A toothed belt drives the drum of a conveyor scale, on the side where cables and hands come near. This part is the outer face of its guard.

- Two pulleys with 42 mm flanges, 165 apart. The motor's pulley can move 4 further out when the belt is tensioned.
- Pulleys and shafts end 30 from the plate that carries the drive. Two posts on that plate end at 34, on the line between the shafts, 73 and 103 from the drum's. Each has an M5 thread in its end.
- A 1 mm strip, bent to follow this part's edge from inside its outline, closes the guard's side and is joined to it.
- The guard rides on the scale, so it should be light.
- It comes off whenever the belt is changed.
- 200 a year; wiped with damp cloths.

Nothing loads this part except a hand, and its weight counts on the scale, so a flat 1 mm sheet of 304 is enough: about 0.09 kg.

The outline is a slot shape 54 wide on 165 centres, 219 long overall. With the 1 mm strip inside the edge, the free radius is 26. A flange of radius 21 that has moved 4 outward still has 1 to spare, so the guard fits at every belt setting.

Two 5.5 holes match the posts, and two screws free the whole guard. The face lies 4 clear of the shaft ends. It is laser cut with no bends, because the strip makes the side; the two are welded and then brushed together.

The part in FreeCAD (millimetres):

```python
"""Guard face."""

import FreeCAD as App
import Part
from FreeCAD import Vector

CLEAR = {3: 3.4, 4: 4.5, 5: 5.5, 6: 6.6, 8: 9, 16: 17}
PULLEY_TEETH = 24
TOOTH_PITCH = 5
TOOTH_BELT_TEETH = 90
TOOTH_BELT_C = (TOOTH_BELT_TEETH - PULLEY_TEETH) * TOOTH_PITCH / 2
GUARD_W = 54
GUARD_T = 1
GUARD_POSTS = (73, 103)

r = GUARD_W / 2
outline = Part.Wire([
    Part.LineSegment(Vector(0, -r, 0), Vector(TOOTH_BELT_C, -r, 0)).toShape(),
    Part.Arc(Vector(TOOTH_BELT_C, -r, 0), Vector(TOOTH_BELT_C + r, 0, 0), Vector(TOOTH_BELT_C, r, 0)).toShape(),
    Part.LineSegment(Vector(TOOTH_BELT_C, r, 0), Vector(0, r, 0)).toShape(),
    Part.Arc(Vector(0, r, 0), Vector(-r, 0, 0), Vector(0, -r, 0)).toShape(),
])
face = Part.Face(outline).extrude(Vector(0, 0, GUARD_T))
for x in GUARD_POSTS:
    face = face.cut(Part.makeCylinder(CLEAR[5] / 2, GUARD_T + 2, Vector(x, 0, -1)))

result = face
Part.show(result)
```
